On a welding positioner, motor cables run along the top of a rotating beam. They need a cover that a fitter can lift off.

- Beam top: flat for 352 mm of its width, 2,060 mm long, wall 12 mm. Measure from the middle of this face.
- A 240 mm hole in the middle brings the cables up; their loop rises to about 60 mm. They leave through 100 mm holes 850 mm to each side.
- Sheet ends 2 mm thick, flush with the beam's ends, close the cover and are welded to it.
- It carries no load but a person leaning on it. It is at hand height, under weld spatter, and swings round every few minutes.
- 150 a year.

Folded sheet suits a long, light cover with no tooling. I use 2 mm S235, which stands spatter and takes the welded ends. Two sides and two lips make a top hat from one blank with four bends.

It is 296 mm wide outside, so the 292 mm inside spans the 240 mm hole with 26 mm to spare on each side. At 135 mm high it clears the cable loop well. The lips are 24 mm and reach 172 mm from the centre line, just inside the beam's flat. The length is 2,056 mm, leaving 2 mm at each end for the end sheets.

Fourteen M6 screws, 320 mm apart, go into the beam's 12 mm wall, so the cover lifts off whole. The lips' upper outside edges are broken 0.5 mm, since hands pass there.

The part in CadQuery (millimetres):

```python
"""Duct."""

import cadquery as cq

EDGE_BREAK = 0.5
CLEARANCE = {3: 3.4, 4: 4.5, 5: 5.5, 6: 6.6, 8: 9, 10: 11, 12: 13.5, 16: 17.5}
BEAM_LENGTH, BEAM_CAP = 2040, 10
WIDTH, HEIGHT, LIP, T, BEND = 296, 135, 24, 2, 2
PITCH, SCREWS = 320, 7

BEAM_END = BEAM_LENGTH / 2 + BEAM_CAP
SIDE = WIDTH / 2
DUCT_PATH = [(SIDE + LIP, T), (SIDE, T), (SIDE, HEIGHT)]
DUCT_PATH += [(-x, z) for x, z in reversed(DUCT_PATH)]
INSIDE = [(SIDE + LIP, 0), (SIDE - T, 0), (SIDE - T, HEIGHT - T)]
INSIDE += [(-x, z) for x, z in reversed(INSIDE)]


def along(*corners):
    """Picks the edges that run through these corners of the profile, on both sides."""
    return lambda e: any(
        abs(abs(e.Center().x) - x) < 0.01 and abs(e.Center().z - z) < 0.01 for x, z in corners
    )


duct = (
    cq.Workplane("XZ")
    .polyline(DUCT_PATH + INSIDE[::-1])
    .close()
    .extrude(BEAM_END - T, both=True)
)

# Bends: the inner radius, then the outer one
duct = duct.edges("|Y").filter(along((SIDE, T), (SIDE - T, HEIGHT - T))).fillet(BEND)
duct = duct.edges("|Y").filter(along((SIDE - T, 0), (SIDE, HEIGHT))).fillet(BEND + T)

# Upper outside edges of the lips
duct = duct.edges("|Y").filter(along((SIDE + LIP, T))).chamfer(EDGE_BREAK)

# Clearance holes for the M6 screws
holes = (
    cq.Workplane("XY")
    .rarray(2 * (SIDE + LIP - 9), PITCH, 2, SCREWS)
    .circle(CLEARANCE[6] / 2)
    .extrude(T)
)

result = duct.cut(holes)
```
